On the back of our penguin robot we want one housing for the controls and the fan. It goes on the rear shell, over a 100 × 100 mm opening with 10 mm corners. Take the opening's centre as datum. The shell there is about 330 mm wide, leans forward by 23° from upright and curves away to both sides. Nothing may stand more than 70 mm behind the datum.

It holds:

- a stop button for a 16 mm panel hole, with a mushroom 40 mm across and 18 mm tall above the panel, stroke 3 mm. A flat hand must be able to press it fully;
- a 40 × 40 × 10 mm fan, holes 32 × 32 mm, blowing out;
- a rocker switch, 19 × 12.7 mm;
- a charge socket with an M8 thread.

Expect slaps of 100 N on the button. The housing should look like a small rucksack. 50 a year, indoors.

Everything here hangs on one curved cover, so I make it a 2.5 mm PA12 shell, printed from nylon powder and painted. It is 130 mm wide, 128 mm tall and stands 24 mm proud, so its rim lands about 15 mm outside the opening. The rim is cut to the shell's curve with 0.2 mm for glue.

Four webs, 5 mm thick, reach into the opening with 0.3 mm of play and locate the housing while the glue sets.

The stop button sits in a well, 48 mm across and 9 mm deep. Its cap then stands 18 − 9 = 9 mm above the face, three times its stroke, so a flat hand presses it home. The well's floor under a 100 N slap is to be tested.

The fan hangs on four posts, 7 mm behind the wall. A 38 mm duct leads its air to seven slots, so warm air does not turn back inside. The switch has a 19.3 × 13 mm cut-out, the socket an 8.3 mm hole.

The part in CadQuery (millimetres):

```python
"""Backpack. The origin is the opening's centre; x points to the robot's right, y up along its sloping back, and z out of the back, 23 degrees above level."""

import math
import cadquery as cq

SEAM_X = 20
BOND = 0.2
RIM_Z = 60
TRUNK = [  # z, back, front, half width, fullness of the back
    (-20, -180, 170, 164, 2.15),
    (44, -198, 186, 178, 2.15),
    (RIM_Z, -212, 193, 186, 2.15),
    (100, -240, 205, 201, 2.15),
    (150, -258, 207, 208, 2.15),
    (210, -262, 202, 208, 2.15),
    (270, -249, 191, 200, 2.15),
    (340, -220, 177, 183, 2.15),
    (410, -189, 162, 165, 2.15),
    (490, -157, 145, 147, 2.1),
    (545, -135, 124, 142, 2.05),
    (600, -106, 106, 134, 2),
    (670, -77, 88, 117, 2),
    (730, -70, 82, 110, 2),
]
TRUNK_END = 45  # a dome this deep closes each end of the shell's skin
PACK_X, PACK_Z, PACK_TILT = -190, 408, 23
PACK_H, PACK_PROUD, PACK_WALL = 128, 24, 2.5
PACK_W, PACK_WEB, PACK_WINDOW = 130, 5, 100  # width, webs, and the square window in the shell behind it
STOP_AT = (-26, 0)
STOP_WELL = (48, 9)
FAN_AT, FAN_HOLES, FAN_STAND, FAN_DUCT = (25, -28), 32, 7, (38, 42)  # 40 mm fan
ROCKER_AT, JACK_AT = (-26, -37), (-26, 37)

TILT = math.radians(PACK_TILT)
PACK = cq.Plane(origin=(PACK_X, 0, PACK_Z), xDir=(0, -1, 0), normal=(-math.cos(TILT), 0, math.sin(TILT)))


def section(z, back, half, n, mid, slope):
    """The outline of the trunk's back half at height z, closed by a straight line at mid. n: 2 an ellipse, 3 full, 6 nearly square. It leans in from mid by slope, the draft."""
    high = back - mid
    lean = min(slope * abs(high), 0.6 * half)
    turns = [k * math.pi / 400 for k in range(401)]
    rise = [abs(math.sin(t)) ** (2 / n) if 0 < k < 400 else 0 for k, t in enumerate(turns)]
    fine = [
        cq.Vector(mid + high * r, -(half - lean * r) * math.copysign(abs(math.cos(t)) ** (2 / n), math.cos(t)), z)
        for t, r in zip(turns, rise)
    ]
    run = [0]
    for a, b in zip(fine, fine[1:]):
        run.append(run[-1] + (b - a).Length)
    points = [fine[0]]
    for k in range(1, 12):
        s = run[-1] * k / 12
        i = sum(r <= s for r in run) - 1
        points.append(fine[i] + (fine[i + 1] - fine[i]) * ((s - run[i]) / (run[i + 1] - run[i])))
    points.append(fine[-1])
    ways = [cq.Vector(way * high, lean, 0).normalized() * (run[-1] / 12) for way in (1, -1)]
    curve = cq.Edge.makeSpline(points, tangents=ways, parameters=list(range(13)), scale=False)
    return cq.Wire.assembleEdges([curve, cq.Edge.makeLine(points[-1], points[0])])


def rounded(row, depth):
    """Rows that close an end over depth with a dome."""
    z, back, front, half, n = row
    return [
        (z + depth * (1 - math.sqrt(1 - f * f)), SEAM_X + (back - SEAM_X) * f, SEAM_X + (front - SEAM_X) * f, half * f, n)
        for f in (0.12, 0.2, 0.3, 0.4, 0.5, 0.6, 0.7, 0.8, 0.87, 0.93, 0.97, 0.99, 1)
    ]


def even(rows):
    """Rows at even steps, on curves that pass through the given ones and never overshoot them: a loft through uneven sections bulges."""
    steps = [math.hypot(b[0] - a[0], max(abs(v - u) for u, v in zip(a[1:4], b[1:4]))) for a, b in zip(rows, rows[1:])]
    rates = [[(v - u) / h for u, v in zip(a, b)] for a, b, h in zip(rows, rows[1:], steps)]
    slopes = [
        rates[0],
        *([2 * p * q / (p + q) if p * q > 0 else 0 for p, q in zip(a, b)] for a, b in zip(rates, rates[1:])),
        rates[-1],
    ]
    out, count = [], min(max(round(sum(steps) / 15), 20), 40)
    for i in range(count):
        s, k = i * sum(steps) / (count - 1), 0
        while k < len(steps) - 1 and s > steps[k]:
            s, k = s - steps[k], k + 1
        t, h = s / steps[k], steps[k]
        out.append([
            (1 + 2 * t) * (1 - t) ** 2 * a + t * (1 - t) ** 2 * h * p + t * t * (3 - 2 * t) * b + t * t * (t - 1) * h * q
            for a, b, p, q in zip(rows[k], rows[k + 1], slopes[k], slopes[k + 1])
        ])
    return out


def around(rows, k):
    """The rows before and after row k."""
    return rows[max(k - 1, 0)], rows[min(k + 1, len(rows) - 1)]


def trunk(gap, draft=1.5):
    """The back half of the robot's trunk, larger by gap all round."""
    rows = []
    for k, r in enumerate(TRUNK):
        a, b = around(TRUNK, k)
        back, front, half = (gap * math.hypot(1, (b[i] - a[i]) / (b[0] - a[0])) for i in (1, 2, 3))
        rows.append((r[0], r[1] - back, r[2] + front, r[3] + half, r[4]))
    bottom = rounded((rows[0][0] - gap, *rows[0][1:]), TRUNK_END + gap)
    top = rounded((rows[-1][0] + gap, *rows[-1][1:]), -TRUNK_END - gap)
    rows = even(bottom + rows[1:-1] + top[::-1])

    wires = []
    for k, (z, back, front, half, n) in enumerate(rows):
        a, b = around(rows, k)
        steep = min(math.hypot(1, abs(b[3] - a[3]) / (b[0] - a[0])), 4)
        wires.append(section(z, back, half, n, SEAM_X + 1, math.tan(math.radians(draft)) * steep))
    return cq.Solid.makeLoft(wires)


def level(z):
    return cq.Workplane("XY", origin=(0, 0, z))


def hump(wall):
    return (
        level(PACK_PROUD - wall)
        .rect(PACK_W - 2 * wall, PACK_H - 2 * wall)
        .extrude(-60)
        .edges("|Z")
        .fillet(26 - wall)
        .edges(">Z")
        .fillet(14 - wall)
    )


def webs(x0, x1, z0, z1):
    """Four webs, from x0 to x1 outward of the window's edges."""
    return (
        level(z0)
        .polarArray(PACK_WINDOW / 2 + (x0 + x1) / 2, 0, 360, 4)
        .rect(x1 - x0, PACK_WEB)
        .extrude(z1 - z0)
    )


inside = PACK_PROUD - PACK_WALL
pack = (
    hump(0)
    .cut(hump(PACK_WALL))
    .union(webs(-8, 13.5, -30, inside - 10))
    .union(webs(-8, 0, -30, inside + 1))
    .cut(trunk(BOND).moved(PACK.location.inverse))
    .union(webs(-8, -0.3, -12, inside))  # their toes locate it in the shell's window
)

# the mushroom sinks into a well, with a 16 mm panel hole
stop = level(PACK_PROUD).center(*STOP_AT)
pack = (
    pack.union(
        level(PACK_PROUD - 1)
        .center(*STOP_AT)
        .circle(STOP_WELL[0] / 2 + PACK_WALL)
        .extrude(-(STOP_WELL[1] + PACK_WALL - 1))
    )
    .cut(stop.circle(STOP_WELL[0] / 2).extrude(-STOP_WELL[1]))
    .cut(stop.circle(16.3 / 2).extrude(-(STOP_WELL[1] + PACK_WALL)))
)

# duct from the fan to the vents
duct = (
    level(inside - FAN_STAND)
    .center(*FAN_AT)
    .circle(FAN_DUCT[1] / 2)
    .circle(FAN_DUCT[0] / 2)
    .extrude(FAN_STAND)
)


def stands(d):
    return level(inside).center(*FAN_AT).rarray(FAN_HOLES, FAN_HOLES, 2, 2).circle(d / 2).extrude(-FAN_STAND)


pack = pack.union(duct).union(stands(7.2)).cut(stands(2.3))

# vents, main switch and charge socket
openings = level(PACK_PROUD)
for k in range(-3, 4):
    openings = openings.pushPoints([(FAN_AT[0], FAN_AT[1] + 5 * k)]).slot2D((35, 35, 29, 18)[abs(k)], 2.6)
openings = (
    openings.pushPoints([ROCKER_AT])
    .rect(19.3, 13)
    .pushPoints([JACK_AT])
    .circle(4.15)
    .extrude(-PACK_WALL)
)

result = pack.cut(openings)
```
